A launcher's column stands on the table and turns a pushed queue of 40.0 to 40.6 mm balls from level to upright; this is the right half of its lower part. From the table's edge, centre plane and surface: balls enter through the back at z = 73 and leave upward at y = -53.1. A steel upright is bolted to the back at z = 18 and 38 and pulls down with 430 N, through a 3 mm nut plate inside, 27.6 mm wide at z = 3.8 and 45.6 mm from z = 40 to 48. A 1.5 mm rubber sole lies beneath. An upper column with 2 mm walls, 52 mm wide and from y = -84 to -28 at its foot, widening above z = 172, closes round this part from z = 156 to 184. A cleaning door, 42 × 31 mm, sits in front from z = 41; an M3 screw at z = 76 holds it by a tab on its top edge, in a nut that lies between the halves. The left half is screwed on from its own side. 20,000 a year, indoors.

Ball way and clamp load share one shell, so I keep them apart in height: the foot takes the load and the elbow starts above it. The half is moulded in ABS with 2 mm walls, open at the centre plane.

The foot's floor lies 0.3 mm under the nut plate and takes it when it is pulled down, and a rib in front keeps it near the back wall. The guide walls follow a 49 mm bend and hold the way to 42.6 mm, close enough that the queue can't zigzag. The outer guide reaches 8 mm past the seam, so the balls pressed against it don't roll on a joint.

Four bosses carry 5.1 mm hollow dowels, which line up the left half, and pilots for its screws. Above z = 156 the wall steps in to a flared neck. The upper column closes round the flare and can't be pulled off upward. Two cross ribs stiffen the neck.

The door's nut isn't held at its screw yet. Its pocket is 5.7 mm high at the seam and runs on to the side wall with 0.6° of draft, so a nut of 5.5 mm across flats jams only 0.1 / tan 0.6° = 9.5 mm in, with its bore about 8 mm off the screw. In both halves the pocket must narrow to 4 mm in height from 2.1 mm off the seam. The nut's sloping faces then meet the step's edges 3.2 - 2 / tan 60° = 2.0 mm from its axis, which leaves it 0.1 mm of play to each side.

The part in CadQuery (millimetres):

```python
"""Lower column right. It lies as moulded: X is the brief's y, Y its z, and Z runs out from the centre plane."""

import math
import cadquery as cq

WAY = 21.3  # half the width of the ball's way: close, so that the pushed queue can't zigzag and lock
DRAFT = 0.6
WALL = 2
PILOT_D = 2.3
CLEAR_D = 3.2
SCREW_GRIP = 9.5
COLUMN_BOSS_D, DOWEL_D, DOWEL_H = 7.2, 5.1, 1.8  # hollow dowels on the column's bosses line its halves up
COLUMN_BOLT_Z = (18, 38)
NUT_PLATE_T = 3
NUT_PLATE_Y = -2.25
NUT_PLATE_Z = (3.8, 48)
PAN_Z = 50
PAN_TOP = 94
COLUMN_HALF, COLUMN_FRONT, COLUMN_BACK, COLUMN_EDGE_R = 26, -84, -28, 2
FOOT_HALF = 16
FOOT_FRONT = -73
FOOT_Z = 40
SOLE_T = 1.5
JOINT_Z = 156
NECK_Z = 184
NECK_WALL = 1.8
ARM_Z = 107
LOWER_SIDE = [(0, SOLE_T), (0, ARM_Z), (-16, ARM_Z), (COLUMN_BACK, 122), (COLUMN_BACK, JOINT_Z), (COLUMN_FRONT, JOINT_Z), (COLUMN_FRONT, FOOT_Z), (FOOT_FRONT, SOLE_T)]
CHEST_HALF, FLARE_Z, CHEST_Z = 34, 172, 206
CHEST_FRONT, BREAST_Z = -92, (167, 211)
DOOR_HALF, DOOR_Z, DOOR_SCREW_Z, DOOR_TAB_R, DOOR_CORNER_R = 21, (41, 72), 76, 5.5, 2.5
LOWER_SCREWS = [(-79.2, 88), (-9, 102.2), (-60, 13), (-20, 13)]  # y, z
DUCT_Z = 73
RISER_Y = COLUMN_BACK - WALL - NECK_WALL - WAY
LOWER_BEND_R = 49
GUIDE_T, GUIDE_OVER = 1.9, 8  # guide walls reach past the seam, so that the ball rolls on none
BOLT_HOLE = 4.5


def lean(height, angle=DRAFT):
    """How far a drafted wall moves over that height."""
    return height * math.tan(math.radians(angle))


def polygon(points, inset=0, plane="XY"):
    outline = cq.Workplane(plane).polyline(points).close()
    return outline.offset2D(-inset, "intersection") if inset else outline


def rectangle(x0, y0, x1, y1):
    return cq.Workplane("XY").moveTo((x0 + x1) / 2, (y0 + y1) / 2).rect(abs(x1 - x0), abs(y1 - y0))


def prism(outline, z0, z1, draft=DRAFT):
    """The outline at z0, drawn to z1 and narrowing by the draft."""
    solid = outline.extrude(abs(z1 - z0), taper=draft)
    if z1 < z0:
        solid = solid.mirror("XY")
    return solid.translate((0, 0, z0))


def peg(at, diameter, z0, z1):
    """A round boss or core pin: that diameter at z0, narrowing toward z1."""
    height = abs(z1 - z0)
    return cq.Workplane(obj=cq.Solid.makeCone(diameter / 2, diameter / 2 - lean(height), height, cq.Vector(at[0], at[1], z0), cq.Vector(0, 0, z1 - z0)))


def pilot(at, diameter, mouth, floor):
    """A drafted hole for a tapping screw, of that diameter where the screw grips."""
    return peg(at, diameter + lean(min(abs(floor - mouth), SCREW_GRIP)), mouth, floor)


def passage(at, diameter, wide, narrow):
    """A drafted hole of that diameter at its narrow end."""
    return peg(at, diameter + 2 * lean(abs(narrow - wide)), wide, narrow)


def section(plane, origin, thickness, root, tip, middle=0):
    """The cross-section of a drafted wall, that thick at its root."""
    foot, crest = thickness / 2, thickness / 2 - lean(abs(tip - root))
    return (
        cq.Workplane(plane, origin=origin)
        .polyline([(middle - foot, root), (middle + foot, root), (middle + crest, tip), (middle - crest, tip)])
        .close()
    )


def round_end(plane, origin, thickness, root, tip, start):
    """The half-round end of a drafted wall, turned from the start side (1 or -1) of the plane."""
    foot, crest = thickness / 2, thickness / 2 - lean(abs(tip - root))
    return (
        cq.Workplane(plane, origin=origin)
        .polyline([(0, root), (start * foot, root), (start * crest, tip), (0, tip)])
        .close()
        .revolve(180, (0, 0, 0), (0, 1, 0))
    )


def rib(y, low, high, thickness, root, tip):
    """A straight upright wall with round ends, that thick at its root."""
    return (
        section("XZ", (y, high, 0), thickness, root, tip)
        .extrude(high - low)
        .union(round_end("XZ", (y, high, 0), thickness, root, tip, 1))
        .union(round_end("XZ", (y, low, 0), thickness, root, tip, -1))
    )


bend = (RISER_Y + LOWER_BEND_R, DUCT_Z + LOWER_BEND_R)


def way(radius, start, top, thickness, root, tip):
    """A wall along the ball's way, round the bend and up, that thick at its root."""
    riser = section("XZ", (bend[0] - radius, top, 0), thickness, root, tip).extrude(top - bend[1])
    curve = section("XZ", (bend[0], bend[1], 0), thickness, root, tip, -radius).revolve(90, (0, 0, 0), (0, 1, 0))
    duct = section("YZ", (bend[0], bend[1] - radius, 0), thickness, root, tip).extrude(start - bend[0])
    return (
        curve.union(riser)
        .union(duct)
        .union(round_end("XZ", (bend[0] - radius, top, 0), thickness, root, tip, 1))
        .union(round_end("YZ", (start, bend[1] - radius, 0), thickness, root, tip, -1))
    )


def skin(side_view, front_view, inset):
    """Half a column between its side and front views; the outermost one has rounded edges."""
    outline = front_view + [(-x, z) for x, z in reversed(front_view)]
    across = polygon([(z, x) for x, z in outline], inset, "YZ").extrude(150, both=True)
    body = prism(polygon(side_view, inset), 0, CHEST_HALF + 1).intersect(across)
    if not inset:
        flanks = [e for f in body.faces().vals() if f.normalAt().z > 0.5 for e in f.Edges()]
        rim = [e for e in flanks if sum(e.isSame(other) for other in flanks) == 1]
        body = body.newObject(rim).fillet(COLUMN_EDGE_R)
    return body


def lower_body(inset):
    slope = (COLUMN_HALF - FOOT_HALF) / FOOT_Z
    return skin(LOWER_SIDE, [(FOOT_HALF - 10 * slope, -10), (COLUMN_HALF, FOOT_Z), (COLUMN_HALF, JOINT_Z + 10)], inset)


def upper_body(inset):
    """The upper column as far as the breast, longer than it is at its low end."""
    low, high = JOINT_Z - 12, BREAST_Z[1]
    side = [(COLUMN_BACK, low), (COLUMN_BACK, high), (CHEST_FRONT, high), (COLUMN_FRONT, BREAST_Z[0]), (COLUMN_FRONT, low)]
    return skin(side, [(COLUMN_HALF, low - 10), (COLUMN_HALF, FLARE_Z), (CHEST_HALF, CHEST_Z), (CHEST_HALF, high + 10)], inset)


def storey(low, high):
    return prism(rectangle(-100, low, 0, high), 0, CHEST_HALF + 2)


def nut_trap(y0, y1, z, flats):
    """The walls round a nut that lies on the seam, and the pocket between them."""
    return (prism(rectangle(y0 - 1.8, z - flats / 2 - 1.8, y1 + 1.8, z + flats / 2 + 1.8), COLUMN_HALF, 0),
            prism(rectangle(y0, z - flats / 2 - 0.1, y1, z + flats / 2 + 0.1), 0, COLUMN_HALF))


def doorway(depth):
    """The opening through which dust and bits of ball are cleared from the foot, with the tab for the door's screw; top and bottom lean with the column's draft."""
    low, high = DOOR_Z
    rise = lean(DOOR_HALF, 1)
    plane = cq.Plane(origin=(COLUMN_FRONT + depth, 0, 0), xDir=(0, 0, 1), normal=(-1, 0, 0))
    tab = cq.Workplane(plane).center(0, DOOR_SCREW_Z - 3).slot2D(6 + 2 * DOOR_TAB_R, 2 * DOOR_TAB_R, 90).extrude(depth + 4)
    return (
        cq.Workplane(plane)
        .polyline([(0, low), (DOOR_HALF, low + rise), (DOOR_HALF, high - rise), (0, high), (-DOOR_HALF, high - rise), (-DOOR_HALF, low + rise)])
        .close()
        .extrude(depth + 4)
        .edges("|X and (<Z or >Z)")
        .fillet(DOOR_CORNER_R)
        .union(tab)
    )


def lower_openings():
    """The ball's way in and out, the door's opening and the bolt holes, all open to the seam."""
    return [
        prism(rectangle(-WALL - 1, PAN_Z - 0.3, 4, PAN_TOP + 0.6), 0, WAY + 0.4),
        upper_body(WALL + NECK_WALL).intersect(storey(JOINT_Z - WALL - 1, NECK_Z + 3)),
        doorway(WALL),
        cq.Workplane("YZ", origin=(COLUMN_FRONT, DOOR_SCREW_Z, 0)).circle(3.4 / 2).extrude(11),
        *[cq.Workplane("YZ", origin=(-WALL - 1, z, 0)).circle(BOLT_HOLE / 2).extrude(WALL + 3) for z in COLUMN_BOLT_Z],
    ]


trap, pocket = nut_trap(COLUMN_FRONT + 3.6, COLUMN_FRONT + 6.4, DOOR_SCREW_Z, 5.5)
(toe, sill), (heel, _) = LOWER_SCREWS[2:]
keeper = NUT_PLATE_Y - NUT_PLATE_T - 1.1
cavity = lower_body(WALL)

# Ball guide, bosses, ribs on the floor and in front of the nut plate, and the door's nut trap, ledge and jambs
fittings = [
    way(LOWER_BEND_R, -1, JOINT_Z, GUIDE_T, COLUMN_HALF, WAY),
    prism(polygon([(COLUMN_BACK - 1, JOINT_Z - 22), (COLUMN_BACK - 1, JOINT_Z), (RISER_Y + WAY - 0.1, JOINT_Z), (RISER_Y + WAY - 0.1, JOINT_Z - WALL - 1)]), COLUMN_HALF, 0),  # ramp up to the neck
    *[peg(at, COLUMN_BOSS_D + 2 * lean(CHEST_HALF), CHEST_HALF, 0) for at in LOWER_SCREWS],
    trap,
    *[rib(y, 1, sill, 1.8, COLUMN_HALF, 0) for y in (toe, (toe + heel) / 2, heel, keeper)],
    rib(keeper, 1, NUT_PLATE_Z[1] - 3, 1.8, COLUMN_HALF, 10),
    prism(rectangle(COLUMN_FRONT + 1, DOOR_Z[0] - 1, COLUMN_FRONT + 4, DOOR_Z[0] + 2), COLUMN_HALF, 0),
    prism(rectangle(COLUMN_FRONT + 1, DOOR_Z[0] - 8, COLUMN_FRONT + 4.6, DOOR_Z[1] + 6), COLUMN_HALF, DOOR_HALF - 2.5),
]
room = cavity.union(doorway(WALL + 1))
for fitting in fittings:
    room = room.cut(fitting)

half = (
    lower_body(0)
    .union(upper_body(WALL).intersect(storey(JOINT_Z - 1, NECK_Z)))
    .cut(room)
    .cut(pocket.intersect(cavity))
)
for opening in lower_openings():
    half = half.cut(opening)

guide = RISER_Y - WAY - GUIDE_T
neck = upper_body(WALL + NECK_WALL / 2)
for z in (FLARE_Z, NECK_Z - 3.5):  # stiffen the neck
    half = half.union(prism(rectangle(CHEST_FRONT, z - 1, guide + 0.5, z + 1), COLUMN_HALF, 0).intersect(neck))
half = half.union(rib(RISER_Y, JOINT_Z - 5, NECK_Z - 1.2, GUIDE_T, COLUMN_HALF, WAY).intersect(neck))  # the side guide runs on through the neck

for y, z in LOWER_SCREWS:
    half = half.union(cq.Workplane("XY", origin=(y, z, 0)).circle(DOWEL_D / 2).extrude(-DOWEL_H).faces("<Z").edges().fillet(0.5))
half = half.union(way(LOWER_BEND_R + WAY + GUIDE_T / 2, -WALL - 1.6, NECK_Z - 2, GUIDE_T, COLUMN_HALF - WALL - 0.5, -GUIDE_OVER))
half = half.union(way(LOWER_BEND_R + WAY + GUIDE_T / 2, -WALL - 1.6, JOINT_Z - 2, GUIDE_T, COLUMN_HALF - 1, COLUMN_HALF - WALL - 0.5))

# Pilots down to the right half's wall
for at in LOWER_SCREWS:
    half = half.cut(pilot(at, PILOT_D, 0.5, CHEST_HALF).intersect(cavity))
    half = half.cut(passage(at, CLEAR_D - 0.2, -DOWEL_H, 0.5))

result = half
```
